Ninety-six pistons must rise and fall together in a pipetting head, and this part carries them from below. Each piston has a 3 mm shank, a 3.1 mm neck under its head, and a head 4.6 mm across and 1.5 mm thick; they stand on a 9 mm grid, 12 × 8, about the centre, and their seals drag with some 400 N in all. A 0.5 mm rubber sheet and a clamp plate lie on top, held by M3 screws at x ±18 and ±54, y ±27; at the end of the stroke the underside pushes two 9 mm rod heads at x ±56.5, there are 126.8 mm between the release handles, and 200 are needed a year.

The grid and the rod heads call for a plate 125 × 75 mm, which passes between the handles with 0.9 mm a side. It is milled from 6061-T6, 5 mm thick, and anodised.

Each piston passes a 3.3 mm hole. That leaves its neck 0.1 mm to float each way, so it can follow its own seal although 96 holes never match another part's exactly. The head lies in a 5.1 mm pocket.

The pocket is 1.4 mm deep and the head 1.5 mm thick, so every head stands 0.1 mm proud. The rubber sheet can then press each one home, whatever its small error.

Under the heads 3.6 mm of metal remain to lift them, at 400 / 96 = 4.2 N apiece. The M3 threads lie half a pitch off the pistons in both directions and keep 2.3 mm of wall to the nearest pockets.

The model, in CadQuery:

```python
"""Piston plate."""

import cadquery as cq

WELL_PITCH = 9
CYLINDER_D = 3.3
PISTON_HEAD_T = 1.5
PLATE_W = 125
PLATE_D = 75
PLATE_R = 4
PISTON_PLATE_T = 5
PISTON_POCKET_D = 5.1
PISTON_PROUD = 0.1


def head_plate(thickness):
    return (
        cq.Workplane("XY")
        .box(PLATE_W, PLATE_D, thickness, centered=(True, True, False))
        .edges("|Z")
        .fillet(PLATE_R)
    )


result = (
    head_plate(PISTON_PLATE_T)
    .faces(">Z")
    .workplane()
    .rarray(WELL_PITCH, WELL_PITCH, 12, 8)
    .cboreHole(CYLINDER_D, PISTON_POCKET_D, PISTON_HEAD_T - PISTON_PROUD)
    .faces(">Z")
    .workplane()
    .rarray(4 * WELL_PITCH, 6 * WELL_PITCH, 4, 2)
    .hole(3)
)
```
